Under the jaws of an air gripper lies a pocket with a small linkage. It needs a cover against chips and to keep the links down on their pins.

- The pocket opens into the floor of a 26 mm wide channel. It is 71.6 mm long and at most 24.8 mm wide, centred on the channel. A seat can be cut round it to suit.
- The links' tops lie 1.1 mm below the channel floor, and the jaws slide 0.15 mm above the floor.
- Two 4 mm pins pass from the jaws down through the cover. They move along the middle line, from 18.9 to 31.6 mm either side of the centre.
- No load except the weight of the linkage, two links and the rocker between them, when the gripper hangs upside down.
- Coolant mist, 5 to 100 °C.
- It must come out for service once the jaws are off.
- 1,000 a year.

The jaws slide just above the floor, so they can hold the cover down and it needs no screws. It lies flush in its seat, and with the jaws off it lifts straight out.

Stainless 304 sheet, 0.8 mm thick, leaves 0.3 mm above the links: enough for them to swing freely. Upside down the cover drops 0.15 mm onto the jaws and the gap grows to 0.45 mm, still too little for the links, 2 mm thick, to climb off their pins. It needs no coating in the mist.

The outline is 73 x 25 mm with 5 mm corners. It rests on 0.7 mm at the pocket's ends, but on only 0.1 mm at the widest point in the middle, since the channel allows little more. The seat is cut 0.8 mm deep and 0.15 mm larger all round. Pushed to one side, the cover leaves a slit of 0.05 mm at that point, but its ends still rest on at least 0.55 mm.

Each pin gets a slot 5 mm wide and 17.7 mm long, 0.5 mm clear of it all round and at both ends of travel. The piece is flat throughout, so it is laser cut and deburred.

The part in CadQuery (millimetres):

```python
"""Linkage cover."""

import cadquery as cq

TRAVEL = 12.7  # each jaw
JAW_CLOSED_X = 17.5  # middle of the closed jaw, from the cover's centre
DRIVE_PIN_OFFSET = 1.4
PIN_CLOSED_X = JAW_CLOSED_X + DRIVE_PIN_OFFSET
COVER_SLOT_W = 5
PIN_SLOT_X = PIN_CLOSED_X + TRAVEL / 2
COVER_L = 73
COVER_W = 25
COVER_R = 5
COVER_T = 0.8

cover = (
    cq.Workplane("XY")
    .box(COVER_L, COVER_W, COVER_T, centered=(True, True, False))
    .edges("|Z")
    .fillet(COVER_R)
    .faces(">Z")
    .workplane(origin=(0, 0, COVER_T))
    .rarray(2 * PIN_SLOT_X, 1, 2, 1)
    .slot2D(TRAVEL + COVER_SLOT_W, COVER_SLOT_W)
    .cutThruAll()
)

result = cover
```
